- Job: carries the right thigh of a walking exoskeleton on the hip drive's output.
- Datum: the hip axis, and the plane across it in which the thigh rod lies. "In" is toward the wearer.
- Rod: 21.8 mm, hanging down, its top 58 mm below the axis; bonded, with a 5 mm pin from outside at 71 mm.
- Bearing: inner ring, 45 mm bore, face 2 mm in. A 50 mm seal runs around the joint to it.
- Hub: 44.9 mm across, ends 7.75 mm in. Six M4 threads (36 mm circle; 67.5°, 112.5°, 157.5°, 247.5°, 292.5°, 337.5°) and two 6 mm dowels (34 mm circle; 22.5°, 202.5°), 7 mm proud. Angles run from straight ahead upward.
- Housing: 88 mm across, from 3 mm in outward; its fixed cover ring reaches 7.5 mm in.
- Stop lug on the housing, above the axis: 39.5 mm radius, 5.6 mm wide, round ends centred 12° to either side, tip 13 mm in.
- Travel: 108° forward, 21° back.
- Loads: 100 N m peak; 50 N m with 50 N m sideways at every step.
- Room: 20 mm in. 50 a year.

The rod's plane lies outside the housing's face, so the arm has to reach round the housing's edge. I mill plate and sleeve in one from 7075; a joint between them would sit where the leg bends most.

The plate is 88 mm across and 10 mm thick. The sleeve tapers from 32 to 27 mm, with a bore 41 mm deep. Its nose stays 3 mm off the housing and meets the plate in a 4 mm radius, because that root bends at every step and a sharp corner would start a crack.

A 45 × 50 mm collar, 6 mm long, bears on the inner ring and gives the seal its track. The lug runs in an arc groove 6.6 mm wide and 5.5 mm deep, which ends 0.7° past the travel. At peak torque it takes 100 / 0.0395 = 2.5 kN. Screw heads sit in recesses 5 mm deep, below the face toward the wearer.

The model, in CadQuery:

```python
"""Right hip output arm. z runs outward along the hip axis from the plane of the thigh rod; x points straight ahead, y up."""

import math
import cadquery as cq

HIP_RANGE = (-21, 108)
DOWEL_TIGHT = 0.02  # the hole for the rod's pin is reamed so much under size
ROOT_R = 4  # where the arm's nose, which bends at every step, meets the plate


def polar(radius, *angles):
    return [(radius * math.cos(math.radians(a)), radius * math.sin(math.radians(a))) for a in angles]


def circle_of(count, radius, start=0):
    return polar(radius, *(start + 360 * k / count for k in range(count)))


DRIVE_D = 88
DRIVE_IN = -18
ARM_FACE, ARM_FOOT, ARM_CLEAR_D, ARM_SCREW_SEAT = -8, 55, 94, -13
ARM_NECK_W, ARM_NOSE_W, ARM_ROOT = 36, 16, 62  # the root of the arm's sleeve narrows toward the housing
ARM_SCREW_HOLE = 4.5
ARM_SCREW_RECESS = 8
ARM_DOWEL, ARM_DOWEL_PLAY = (6, 14), 0.03
ROLLER_ID = 45
ROLLER_Z = -2
OUT_SEAL = (50, 62, 5)  # bore, outside, width
STOP_R = 39.5
STOP_ARC = 12
STOP_GROOVE_W = 6.6
STOP_GROOVE_H = 5.5
ARM_SCREWS, ARM_DOWELS = polar(18, 67.5, 112.5, 157.5, 247.5, 292.5, 337.5), circle_of(2, 17, 22.5)
ROD_D = 22  # the bore for the rod, which is 0.2 mm thinner to leave room for the glue
SOCKET_L, SOCKET_FLOOR = 44, 3  # the sleeve's mouth and the floor of its bore, from its foot
SOCKET_SLEEVE = (32, 27)  # outside at the root and at the mouth
SOCKET_BAND, SOCKET_PIN_Z, PIN_D = 22, 16, 5
PIN_HOLE_D = PIN_D - DOWEL_TIGHT


def stop_arc(plane, width, low=0, high=0):
    """The stop lug's outline, or that of its way between two angles."""
    angles = 90 + low - STOP_ARC, 90 + (low + high) / 2, 90 + high + STOP_ARC
    outer = polar(STOP_R + width / 2, *angles)
    inner = polar(STOP_R - width / 2, *angles)
    return (
        plane.moveTo(*outer[0])
        .threePointArc(outer[1], outer[2])
        .tangentArcPoint(inner[2], relative=False)
        .threePointArc(inner[1], inner[0])
        .tangentArcPoint(outer[0], relative=False)
        .close()
    )


sense = -1
low, high = sorted(sense * angle for angle in HIP_RANGE)

inner_face = cq.Workplane("XY", origin=(0, 0, DRIVE_IN))
outer_face = cq.Workplane("XY", origin=(0, 0, ARM_FACE))
thickness = ARM_FACE - DRIVE_IN

plate = (
    inner_face.circle(DRIVE_D / 2)
    .extrude(thickness)
    .union(
        cq.Workplane("XY", origin=(0, -ARM_ROOT / 2, DRIVE_IN))
        .rect(ARM_NECK_W, ARM_ROOT)
        .extrude(thickness)
    )
    .edges("|Z")
    .edges(cq.selectors.BoxSelector((-ARM_NECK_W, -DRIVE_D / 2, DRIVE_IN), (ARM_NECK_W, -ARM_NECK_W, ARM_FACE)))
    .fillet(8.5)
)

# the sleeve's root: half round, with a wedge for a nose
nose_top = -ARM_CLEAR_D / 2
nose_foot = nose_top - ARM_NECK_W
nose = (
    cq.Workplane("XY", origin=(0, 0, ARM_FACE))
    .polyline([
        (-ARM_NOSE_W / 2 - ARM_NECK_W, nose_foot),
        (ARM_NOSE_W / 2 + ARM_NECK_W, nose_foot),
        (ARM_NOSE_W / 2, nose_top),
        (-ARM_NOSE_W / 2, nose_top),
    ])
    .close()
    .extrude(ARM_NECK_W)
    .edges("|Z")
    .fillet(ROOT_R)
)
half_round = (
    cq.Workplane("XZ")
    .moveTo(-ARM_NECK_W / 2, -ARM_NECK_W / 2)
    .lineTo(ARM_NECK_W / 2, -ARM_NECK_W / 2)
    .lineTo(ARM_NECK_W / 2, 0)
    .threePointArc((0, ARM_NECK_W / 2), (-ARM_NECK_W / 2, 0))
    .close()
    .extrude(ARM_ROOT)
)
root = (
    cq.Workplane("XY", origin=(0, -DRIVE_D / 2, DRIVE_IN))
    .rect(2 * DRIVE_D, DRIVE_D)
    .extrude(thickness)
    .union(nose)
    .edges(cq.selectors.BoxSelector((-DRIVE_D / 2, 1 - DRIVE_D, ARM_FACE - 1), (DRIVE_D / 2, -1, ARM_FACE + 1)))
    .fillet(ROOT_R)
    .intersect(half_round)
)

# The outside of the sleeve that takes the leg rod
root_d, mouth_d = SOCKET_SLEEVE
mouth_y = -ARM_FOOT - SOCKET_L
sleeve = (
    cq.Workplane("XY")
    .polyline([
        (0, -ARM_ROOT),
        (root_d / 2, -ARM_ROOT),
        (root_d / 2, -ARM_FOOT - SOCKET_BAND),
        (mouth_d / 2, mouth_y),
        (0, mouth_y),
    ])
    .close()
    .revolve(360, (0, 0, 0), (0, 1, 0))
)

collar = (
    cq.Workplane("XZ")
    .polyline([
        (ROLLER_ID / 2, ARM_FACE),
        (OUT_SEAL[0] / 2, ARM_FACE),
        (OUT_SEAL[0] / 2, ROLLER_Z - 0.5),
        (OUT_SEAL[0] / 2 - 0.5, ROLLER_Z),
        (ROLLER_ID / 2, ROLLER_Z),
    ])
    .close()
    .revolve(360, (0, 0, 0), (0, 1, 0))
)

stop_groove = stop_arc(
    cq.Workplane("XY", origin=(0, 0, ARM_FACE)), STOP_GROOVE_W, low, high
).extrude(-STOP_GROOVE_H)

screw_holes = (
    cq.Workplane("XY", origin=(0, 0, DRIVE_IN))
    .pushPoints(ARM_SCREWS)
    .circle(ARM_SCREW_HOLE / 2)
    .extrude(thickness)
)
screw_recesses = (
    cq.Workplane("XY", origin=(0, 0, DRIVE_IN))
    .pushPoints(ARM_SCREWS)
    .circle(ARM_SCREW_RECESS / 2)
    .extrude(ARM_SCREW_SEAT - DRIVE_IN)
)

arm = (
    plate.union(root)
    .union(sleeve)
    .union(collar)
    .cut(stop_groove)
    .cut(screw_holes)
    .cut(screw_recesses)
)

arm = (
    arm.copyWorkplane(outer_face)
    .pushPoints(ARM_DOWELS)
    .cskHole(ARM_DOWEL[0] + ARM_DOWEL_PLAY, ARM_DOWEL[0] + 0.8, 90, depth=ARM_DOWEL[1] / 2 + 0.5)
)

# the rod's seat, and its pin on the side that looks away from the wearer
arm = (
    arm.copyWorkplane(cq.Workplane("XZ", origin=(0, mouth_y, 0)))
    .pushPoints([(0, 0)])
    .cskHole(ROD_D, ROD_D + 1, 90, depth=SOCKET_L - SOCKET_FLOOR)
    .copyWorkplane(cq.Workplane("XY", origin=(0, -ARM_FOOT - SOCKET_PIN_Z, root_d / 2)))
    .pushPoints([(0, 0)])
    .hole(PIN_HOLE_D, root_d / 2)
)

result = arm
```
